In a drone's tail cone an outrunner motor sits with its fixed base aft and its spinning bell forward. Three motor leads have to pass the bell to reach the base. Design what keeps them off it.

- Datum: motor axis, and the base's mounting face; heights run forward from there, in mm.
- The bell is 49 in diameter, ends at height 48 and turns at up to 7,500 rpm.
- The leads are 3.2 thick and run side by side at radius 27.7, 7° apart. They enter the base at height 6, on a lug that spans heights 2 to 6, reaches radius 28.3 and is 22.7° wide.
- The cone's inside radius is about 29 at height 2, 29.7 at height 8 and 30.7 at height 15, and grows from there.
- It is fitted to the motor on the bench. Nobody can reach it later.
- Warm air from the motor flows past.
- One per aircraft, 100 a year.

Near the base there are only 5 to 6 mm between the bell and the cone, and the leads take 3.2 of them. That leaves room for thin curved walls and nothing else. Sintered PA12 can be made that thin and insulates as well.

The guard is a curved duct. Its floor is 0.9 mm thick and starts at radius 25.1, which is 0.6 mm off the spinning bell. The channel inside runs from radius 26.0 to 29.5, just enough for the leads, and its 23° take all three side by side. A 1 mm roof ends at radius 30.5 and keeps the leads from lifting.

Toward the base the outside tapers in to a radius of 28.3 mm, because the cone narrows. Up to height 16 the roof is left off, so the leads can be laid in and soldered.

The side walls, about 1.5 mm thick, run on past the floor and straddle the lug, which sets the guard's angle and gives the glue its faces. Nothing on the part sets its radius: while the glue is wet, the guard can slide inward along the lug or lean, and 0.6 mm of either puts it on the bell. A stop on the lug wouldn't cure the lean: 0.1 mm of play over the lug's 4 mm of height becomes 1.1 mm at the far end, 44 mm on. So the guard is glued with a 0.6 mm shim between floor and bell, over the floor's whole length, and taped down on it. The shim is polypropylene, which the glue doesn't stick to. Once the glue is hard the shim is drawn out forward, and the bell must turn by hand without touching. The duct ends at height 50, 2 mm beyond the bell.

The part in CadQuery (millimetres):

```python
"""Lead guard. A duct on the pusher's base, whose floor keeps the three leads off the bell; in the motor's frame."""

import cadquery as cq

LEAD_RADIUS, LEAD_PITCH, LEAD_ANGLE = 27.7, 7, 45  # the pusher's three leads beside its bell: radius, degrees apart and about the axis
PUSHER_MOTOR = dict(bell=49, height=48, stator=41, stack=25, slots=12, magnets=14, bearing=(6, 15, 5))
MOTOR_BASE_T = 6


def sector(profile, degrees):
    """A piece of a ring about z, from (radius, z) corners, centred on the pusher's leads."""
    return (
        cq.Workplane("XZ")
        .polyline(profile)
        .close()
        .revolve(degrees, (0, 0, 0), (0, 1, 0))
        .rotate((0, 0, 0), (0, 0, 1), LEAD_ANGLE - degrees / 2)
    )


floor, end, lug = PUSHER_MOTOR["bell"] / 2 + 0.6, PUSHER_MOTOR["height"] + 2, MOTOR_BASE_T  # a 0.6 shim on the bell sets the floor's radius while the glue hardens
guard = sector([(floor, lug - 4), (LEAD_RADIUS + 0.6, lug - 4), (LEAD_RADIUS + 1.5, lug + 2), (LEAD_RADIUS + 2.8, lug + 9), (LEAD_RADIUS + 2.8, end), (floor, end)], 4.2 * LEAD_PITCH)
guard = guard.cut(sector([(floor - 1, 0), (floor + 9, 0), (floor + 9, lug + 10), (LEAD_RADIUS + 1.8, lug + 10), (LEAD_RADIUS + 1.8, end + 1), (floor + 0.9, end + 1), (floor + 0.9, lug + 0.1), (floor - 1, lug + 0.1)], 3.3 * LEAD_PITCH))

result = guard
```
